A small oak bureau, one of 20 a year, needs its rear closed and kept square. The opening lies between two 12 mm sides, 448 apart inside, with upright grain and rebates 5 wide and 9 deep; it runs from the bureau's foot up to 279, where the top is rebated to the same depth, and nothing may stand out behind because the wall is there. Drawers stop against the inner face, and the stand's plywood top, 22 thick, butts against that face from 0 to 22 above the foot: the two must be joined here so that they can be parted with hand tools, and if someone lifts the cabinet by the bureau, allow for its whole weight, 280 N, hanging on this joint.

A panel glued along its edges must not move against its frame. The sides' upright grain keeps its length, and so does plywood, so oak-faced plywood 9 thick can be glued into the rebates and hold the case square. Solid wood would swell across its width and push the sides apart.

It is sawn to 457.8 × 279, which leaves 0.1 for glue at each side. Three holes for 4 mm wood screws stand at the centre and 160 either side, 11 above the lower edge, so they meet the middle of the 22 mm top. They are 4.2 wide and countersunk to 8 from behind, which keeps the heads off the wall.

With the cabinet hanging, each screw pulls 93 N down on the 8.9 of plywood below its hole: 93/(2 × 8.9 × 9) = 0.6 MPa in shear, which is little. The holes are drilled in a jig.

The part in CadQuery (millimetres):

```python
"""Desk back."""

import cadquery as cq

BACK = 9
FIT = 0.1
HOUSING = 5
STAND_W = 540
STAND_TOP_T = 22
WAIST_W = 34
DESK_W = STAND_W - 2 * WAIST_W
DESK_SIDE = 12
DESK_SIDE_H = 279
DESK_IN = DESK_W - 2 * DESK_SIDE
DESK_SCREWS = (-160, 0, 160)  # from behind, through the back into the stand's top
BIG_CLEAR = 4.2
BIG_HEAD = 8

back = (
    cq.Workplane("XY", origin=(0, -BACK, 0))
    .box(DESK_IN + 2 * HOUSING - 2 * FIT, BACK, DESK_SIDE_H, centered=(True, False, False))
    .faces(">Y")
    .workplane(origin=(0, 0, STAND_TOP_T / 2))
    .pushPoints([(x, 0) for x in DESK_SCREWS])
    .cskHole(BIG_CLEAR, BIG_HEAD, 90)
)

result = back
```
